On the left side of a 200 °C oven chamber, this piece keeps heat from the control bay and may lose about 60 W into a 25 °C room. It lies against the outer edges of two steel frames, which stand 39.5 mm from a partition, between a front plate whose rear face is at 1.5 mm and a back panel at 355 mm, both measured from the cabinet's front, and the top and bottom insulation close over its edges 137.5 mm above and below the chamber's axis. Two 1 mm wires, laced round these three boards and the right-hand one 100 and 290 mm back, hold it to the frames. Gas tubes of 6.35 mm cross it 75 mm back and 92 mm above the axis and 255 mm back and 88 mm below, two thin thermocouple leads 90 mm back and 67 mm above, and bundles of heater leads, two 5.4 mm sleeves each, 150 and 277 mm back and 36 mm above, the rear one with an earth wire; 400 ovens are built a year.

The heat loss sets the thickness. Ceramic fibre board conducts about 0.07 W/mK, so 20 mm loses 0.07 × 0.275 × 0.35 × 175 / 0.02 = 59 W. Half the thickness would lose twice that. The board also leaves 19.5 mm of air before the partition, where the leads can bend.

Fibre board stands 200 °C and is stiff enough to stand against two frames without a casing. It is sawn to a plain rectangle and drilled.

At 275 mm high it fills the space between the top and bottom insulation. Its length is 349.5 mm, which leaves 2 mm to the front plate and 2 mm to the back panel, so neither has to crush it into place.

The holes stay close to what passes, since each is a leak for heat. Tubes and thermocouple leads get 8 mm, which is 0.8 mm round a tube. The heater bundles get 16 mm, enough for both sleeves and the earth wire.

The model, in FreeCAD:

```python
"""Left insulation, drawn lying flat.

The origin is the middle of the face that lies against the frames, level with the chamber's axis
and 178.25 behind the cabinet's front; x points to the front, y up and z to the partition.
"""

import FreeCAD as App
import Part
from FreeCAD import Vector

SKIN = 1
PLATE = 1.5
DEPTH = 356
REAR = DEPTH - SKIN
AXIS_Z = 228
RING = 275
HEATER_YS = (111, 238)
STUD_PITCH = (130, 60)
BOARD = 20
BOARD_PLAY = 2
BOARD_Y = (REAR + PLATE) / 2
BOARD_L = REAR - PLATE - 2 * BOARD_PLAY
PORTS = [(75, 320), (255, 140)]
LEAD_Z = 264
REACH = 9
LEAD_YS = [y + STUD_PITCH[1] / 2 + REACH for y in HEATER_YS]
LEAD_WAYS = [(y, LEAD_Z) for y in LEAD_YS]
SENSOR_WAY = (90, 295)
BOARD_HOLES = [(BOARD_Y - y, z - AXIS_Z, d) for ways, d in ((PORTS + [SENSOR_WAY], 8), (LEAD_WAYS, 16)) for y, z in ways]  # close round tubes and leads


def make_board(width, length=BOARD_L):  # insulation
    return Part.makeBox(length, width, BOARD, Vector(-length / 2, -width / 2, 0))


board = make_board(RING)
for x, y, d in BOARD_HOLES:
    board = board.cut(Part.makeCylinder(d / 2, BOARD + 2, Vector(x, y, -1)))

result = board
Part.show(result)
```
